- Job: back the horizontal seam between the two ABS halves of a drone's body, in the gap between two neighbouring arm stubs.
- Datum: body centre, z = 0 at the seam, x outward through the middle of the gap. The stub axes lie at ±30°.
- Skin: 2 mm thick. Its inner face is 171 mm from the centre in mid-gap and runs out along the stubs, about 29 mm from their axes. It turns from hull to stub through a 19 mm radius, and from 244 mm out it narrows to 24.8 mm from the axis at the sockets.
- Metal sockets fill the stubs from 282 mm out; stay clear of them.
- Frame points 1.9 mm thick, z = -5 to -3.1, touch the skin between y = ±67.5 and ±79. They are in place first, and this part comes down from above.
- Load: the seam must not open or slide while each arm lifts 53 N.
- 360 a year.

The seam is only as wide as the 2 mm skin, so it needs a second face to bond to. I form a strip from ABS, the body's own plastic, so that one solvent cement bonds it to both halves. Vacuum forming suits it because the strip has to follow the hull and then sweep out along two stubs, a curve that flat strip would not take.

It is 14 mm high, which gives each half 7 mm of lap, and 1.2 mm thick. A 0.1 mm gap is left for the bond. The ends stop a few millimetres short of the sockets.

The frame's points touch the skin just where the lap wants to lie. Two notches, 11.9 mm wide, are milled up from the lower edge to z = -3.1. The lap drops over the points and rests on them, which also sets its height and its place along the seam without a jig.

The model, in CadQuery:

```python
"""Seam lap. Backs the seam between two stubs, and two notches set it on the points of the frame's ring; x runs out through the gap."""

import math
import cadquery as cq

ARM_ANGLES = (300, 0, 60, 120, 180, 240)  # rotors 1 to 6; odd numbers turn clockwise
GAP_ANGLES = tuple(a + 30 for a in ARM_ANGLES)
WALL = 2
GLUE_GAP = 0.1
CROWN_Z = 119.6
DOME_R, SHOULDER_R = 205, 74
BILGE_R, BILGE_ANGLE = 44.5, 80
FLOOR_BLEND_R = 40
BELLY_Z = -47
STUB_END, STUB_END_R, STUB_TAPER = 314, 24, 5
STUB_R, STUB_LEVEL = 31, (214, 244)  # the stub is a cylinder between these two radii
STUB_ROOT, STUB_ROOT_R = 120, 36
STUB_BLEND = 17
LAP_H, LAP_T, LAP_END = 14, 1.2, 253  # strips that back the seam from socket to socket
FRAME_T, SLOT_PLAY = 1.9, 0.2
RING_Z = -5
RING_NECK_W = 54.4
RING_PAD = 185
RING_PAD_W = 57.8
RING_TIP = 205
RING_TOP = RING_Z + FRAME_T
MOUTH = 328
THREAD_LENGTH = MOUTH - STUB_END
SOCKET_LENGTH = 46
LOCK_ANGLES = (45, 135, 225, 315)


def sin(degrees):
    return math.sin(math.radians(degrees))


def cos(degrees):
    return math.cos(math.radians(degrees))


def polar(radius, degrees):
    return radius * cos(degrees), radius * sin(degrees)


DOME_Z = CROWN_Z - DOME_R
DOME_ANGLE = math.degrees(math.acos(-DOME_Z / (DOME_R - SHOULDER_R)))  # the body is widest level with the stubs
LAP_NOTCH = [along * sin(GAP_ANGLES[1]) - across / 2 * cos(GAP_ANGLES[1]) + play for along, across, play in ((RING_PAD, RING_PAD_W, -SLOT_PLAY), (RING_TIP, RING_NECK_W, SLOT_PLAY))]


def stub_radius(z, inset):
    """On the taper at the stub's end; z runs outward along the stub from the socket's mouth, which is MOUTH from the body's centre."""
    return STUB_END_R - inset - (z + THREAD_LENGTH) * sin(STUB_TAPER) / cos(STUB_TAPER)


def hull(inset):
    """Body and lid as one solid of revolution, inset from the skin."""
    dome_r, bilge_r, blend_r = DOME_R - inset, BILGE_R - inset, FLOOR_BLEND_R - inset
    # centres of the arcs; those of the shoulder and the bilge are at z = 0
    shoulder_x = (DOME_R - SHOULDER_R) * sin(DOME_ANGLE)
    bilge_x = shoulder_x + SHOULDER_R - BILGE_R
    blend_z = BELLY_Z + FLOOR_BLEND_R
    blend_x = bilge_x + (BILGE_R - FLOOR_BLEND_R + blend_z * sin(BILGE_ANGLE)) / cos(BILGE_ANGLE)
    return (
        cq.Workplane("XZ")
        .moveTo(0, CROWN_Z - inset)
        .threePointArc(
            (dome_r * sin(DOME_ANGLE / 2), DOME_Z + dome_r * cos(DOME_ANGLE / 2)),
            (dome_r * sin(DOME_ANGLE), DOME_Z + dome_r * cos(DOME_ANGLE)),
        )
        .tangentArcPoint((shoulder_x + SHOULDER_R - inset, 0), relative=False)
        .tangentArcPoint((bilge_x + bilge_r * cos(BILGE_ANGLE), -bilge_r * sin(BILGE_ANGLE)), relative=False)
        .lineTo(blend_x + blend_r * cos(BILGE_ANGLE), blend_z - blend_r * sin(BILGE_ANGLE))
        .tangentArcPoint((blend_x, BELLY_Z + inset), relative=False)
        .lineTo(0, BELLY_Z + inset)
        .close()
        .revolve(360, (0, 0), (0, 1))
    )


def stub(inset):
    return (
        cq.Workplane("XY")
        .moveTo(STUB_END, STUB_END_R - inset)
        .lineTo(MOUTH - SOCKET_LENGTH, stub_radius(-SOCKET_LENGTH, inset))
        .spline(
            [(STUB_LEVEL[1], STUB_R - inset)],
            tangents=[(-cos(STUB_TAPER), sin(STUB_TAPER)), (-1, 0)],
            includeCurrent=True,
        )
        .lineTo(STUB_LEVEL[0], STUB_R - inset)
        .tangentArcPoint((STUB_ROOT, STUB_ROOT_R - inset), relative=False)
        .lineTo(STUB_ROOT, 0)
        .lineTo(STUB_END, 0)
        .close()
        .revolve(360, (0, 0), (1, 0))
        .rotate((0, 0, 0), (1, 0, 0), LOCK_ANGLES[0])
    )


def body_form(inset):
    """The hull with its six blended stubs."""
    part = hull(inset).rotate((0, 0, 0), (0, 0, 1), GAP_ANGLES[0])
    arm = stub(inset)
    for angle in ARM_ANGLES:
        part = part.union(arm.rotate((0, 0, 0), (0, 0, 1), angle))
    return (
        part.edges()
        .filter(lambda e: e.geomType() == "BSPLINE" and math.hypot(e.Center().x, e.Center().y) < STUB_LEVEL[0])
        .fillet(STUB_BLEND + inset)
    )


outer, inner, half = body_form(WALL + GLUE_GAP), body_form(WALL + GLUE_GAP + LAP_T), 180 / len(ARM_ANGLES)
near, far = LAP_NOTCH
notches = (
    cq.Workplane("XY", origin=(0, 0, RING_TOP))
    .pushPoints([(RING_TIP, side * (near + far) / 2) for side in (-1, 1)])
    .rect(RING_TIP, far - near)
    .extrude(-LAP_H)
)

result = (
    cq.Workplane("XY")
    .polyline([(0, 0), polar(LAP_END / cos(half), -half), polar(LAP_END / cos(half), half)])
    .close()
    .extrude(LAP_H / 2, both=True)
    .intersect(outer.rotate((0, 0, 0), (0, 0, 1), -half))
    .cut(inner.rotate((0, 0, 0), (0, 0, 1), -half))
    .cut(notches)
)
```
